The cover sought here closes a bay under a drone's right wing and carries the servo that moves the elevon. From the inner end of the elevon's hinge, x aft and stations outward, the bay is a 50 mm square with 5 mm corners, centred at x = −51, station 91, with a rebate 1.4 mm deep. M2 threads lie 20 mm either way from that centre, 2 mm under the skin. The wing's curved lower skin is 11.5 mm below the hinge plane at the servo. The servo, 12.2 mm wide, lies on its side with its shaft along the hinge at x = −58, z = −2. Its ears bear at station 90, with screw holes at x = −38.8 and −66.6. A 17 mm arm, 2 mm thick, hangs down at station 104 and swings 23° each way. Stall gives 0.45 N m and a 26 N rod pull. Outdoor use; 40 a year.

Putting the servo on the cover means both come out together, on four screws, once the rod is off. The piece needs the wing's curve outside and square seats inside, so it is sintered in PA12.

The plate is 1.2 mm thick and 0.3 mm smaller than the bay all round. Four countersunk M2 screws pass through 2 mm pads, with their heads sunk 0.2 mm to stay flush.

Two posts, 5.6 × 9 mm, stand behind the servo's ears and take self-tapping screws in 1.8 mm holes. At stall the ears, 27.8 mm apart, see 0.45 / 0.0278 = 16 N each. The rod's 26 N, shared by both posts on a lever of about 9 mm, bends them by 117 / (9 × 5.6² / 6) = 2.5 MPa; its pull outboard of the ears adds about 2 MPa.

Two rails, 2 mm wide, support the servo's lower side at z = −8.1.

The arm comes out through a slot 22 × 4 mm, which leaves 1 mm on each side of it and room for its swing.

CAD program (build123d, mm):

```python
"""Right servo cover.

Its origin is the drone's nose: x aft, y to the right wing, z up. The brief's datum,
the inner end of the elevon's hinge, is HINGE: at (630, 130, 0), swept back 9 degrees.
"""

import math
from functools import cache
from build123d import *

SIDES = (1, -1)  # aft or outward, forward or inward
GAP = 0.2  # between printed pieces
WING = ((0, 174, 517, 44, 4), (600, 645, 87, 10, 2.5))
SPLICE = 330  # each wing is two panels, to fit the printer
M2_CLEAR = 2.4
HEAD_RATIO = 2.24  # countersunk head over thread
SUNK = 0.2
RIBS = (125, 190, 265, 398, 465, 532)
HINGE_X, HINGE_Y, HINGE_SWEEP = 630, 130, 9
SERVO_X, SERVO_STATION, SERVO_Z = -58, 90, -2
SERVO_L = 22.8
SERVO_W = 12.2
SERVO_END = 6.1
SERVO_EAR_PITCH = 27.8
SERVO_MID = SERVO_END - SERVO_L / 2
ARM_T = 2
ARM_TOP = 15
HORN_T = 2
HORN_STATION = SERVO_STATION + ARM_TOP - HORN_T / 2
COVER_AT, COVER_W, COVER_T, COVER_SCREWS, COVER_PAD = (-51, 91), 50, 1.2, 40, 2
UP = (Align.CENTER, Align.CENTER, Align.MIN)
DOWN = (Align.CENTER, Align.CENTER, Align.MAX)
HINGE = Plane((HINGE_X, HINGE_Y, 0)).rotated((0, 0, -HINGE_SWEEP))


def row_at(rows, y):
    """Leading edge, chord, thickness and trailing edge's thickness at a span."""
    return [a + (b - a) * y / rows[1][0] for a, b in zip(rows[0][1:], rows[1][1:])]


def skin_point(rows, y, share):
    """The upper skin at a share of the chord: a NACA four-digit section with a blunt end."""
    nose, chord, thick, edge = row_at(rows, y)
    naca = 0.2969 * share**0.5 - 0.126 * share - 0.3516 * share**2 + 0.2843 * share**3 - 0.1036 * share**4
    return Vector(nose + chord * share, y, 5 * thick * naca + edge / 2 * share)


def half_depth(x, y):
    nose, chord, *_ = row_at(WING, y)
    return skin_point(WING, y, min(max((x - nose) / chord, 0), 1)).Z


def aerofoil(rows, y, inset):
    """The section at a span, inset square to the swept skin."""
    last, upper = 1 - 1.2 * inset / row_at(rows, y)[1], []
    for k in range(19):
        share = last * (k / 18) ** 2
        point = skin_point(rows, y, share)
        along = skin_point(rows, y, share + 1e-9) - point
        normal = Vector(-along.Z, 0, along.X).normalized() if k else Vector(-1, 0, 0)
        sweep = normal.dot(skin_point(rows, y + 1, share) - point)
        upper.append(point - normal * inset * math.hypot(1, sweep))
    ways = [Vector(0, 0, upper[1].Z), upper[-1] - upper[-2]]
    top = Edge.make_spline(upper, ways, parameters=list(range(19)), scale=False)
    bottom = top.mirror(Plane.XY)
    return Wire([top, Edge.make_line(top @ 1, bottom @ 1), bottom])


@cache
def blade(rows, start, end, inset=0):
    """A wing or fin between two spans."""
    return Solid.make_loft([aerofoil(rows, y, inset) for y in (start, end)], ruled=True)


def countersink(d, clear, depth):
    """The seat of an ISO 10642 screw whose head lies at the current place."""
    CounterSinkHole(clear / 2, HEAD_RATIO * d / 2, depth, counter_sink_angle=90)


def along_hinge(station, x=0, z=0):
    """A plane that faces outward along the right hinge."""
    return Plane(HINGE.from_local_coords((x, station, z)), x_dir=HINGE.x_dir, z_dir=HINGE.y_dir)


def cover_prism(bay, grow, top=-3):
    """A cover's outline, standing through the lower skin."""
    place, (length, width), _ = bay
    with BuildPart() as prism:
        with BuildSketch(place.offset(top)):
            RectangleRounded(length + 2 * grow, width + 2 * grow, 5 + grow)
        extrude(amount=-20)
    return prism.part


def under_wing(point, square=False):
    """A plane on the right wing's lower skin that faces straight down, or square to the skin."""
    x, y, depth = point[0], point[1], half_depth(point[0], point[1])
    slope = (depth - half_depth(x + 1, y), depth - half_depth(x, y + 1)) if square else (0, 0)
    return Plane((x, y, -depth), z_dir=(*slope, -1))


COVER_SEATS = [under_wing(tuple(HINGE.from_local_coords((COVER_AT[0] + a * COVER_SCREWS / 2, COVER_AT[1] + b * COVER_SCREWS / 2)))) for a in SIDES for b in SIDES]
SERVO_BAY = (HINGE.shift_origin(HINGE.from_local_coords(COVER_AT)), (COVER_W, COVER_W), COVER_SEATS)
EAR_X = [SERVO_X - SERVO_MID + side * SERVO_EAR_PITCH / 2 for side in SIDES]


@cache
def make_right_servo_cover():
    """A flush cover that carries the servo on two posts and two rails"""
    with BuildPart() as room:
        add(blade(WING, RIBS[0], SPLICE, COVER_T))
        with Locations(*[seat.offset(-COVER_PAD) for seat in COVER_SEATS]):
            Cylinder(3.3, 4, align=UP, mode=Mode.SUBTRACT)
        with Locations(HINGE):
            with Locations(*[(x + side * 0.6, SERVO_STATION - 4.5, SERVO_Z + 3) for x, side in zip(EAR_X, SIDES)]):
                Box(5.6, 9, 20, align=DOWN, mode=Mode.SUBTRACT)
            with Locations(*[(SERVO_X - SERVO_MID, SERVO_STATION - step, SERVO_Z - SERVO_W / 2) for step in (2, 13)]):
                Box(SERVO_EAR_PITCH, 2, 10, align=DOWN, mode=Mode.SUBTRACT)
    with BuildPart() as cover:
        add(blade(WING, RIBS[0] + 1, SPLICE - 1) & cover_prism(SERVO_BAY, -1.5 * GAP, top=3))
        add(room.part, mode=Mode.SUBTRACT)
        with Locations(*[seat.offset(-SUNK) for seat in COVER_SEATS]):
            countersink(2, M2_CLEAR, 3)
        with Locations(*[along_hinge(SERVO_STATION, x, SERVO_Z) for x in EAR_X]):
            Hole(0.9, 8)
        with BuildSketch(HINGE), Locations((SERVO_X, HORN_STATION)):  # the arm swings here
            SlotOverall(22, ARM_T + 2)
        extrude(amount=-20, mode=Mode.SUBTRACT)
    return cover.part


result = make_right_servo_cover()
```
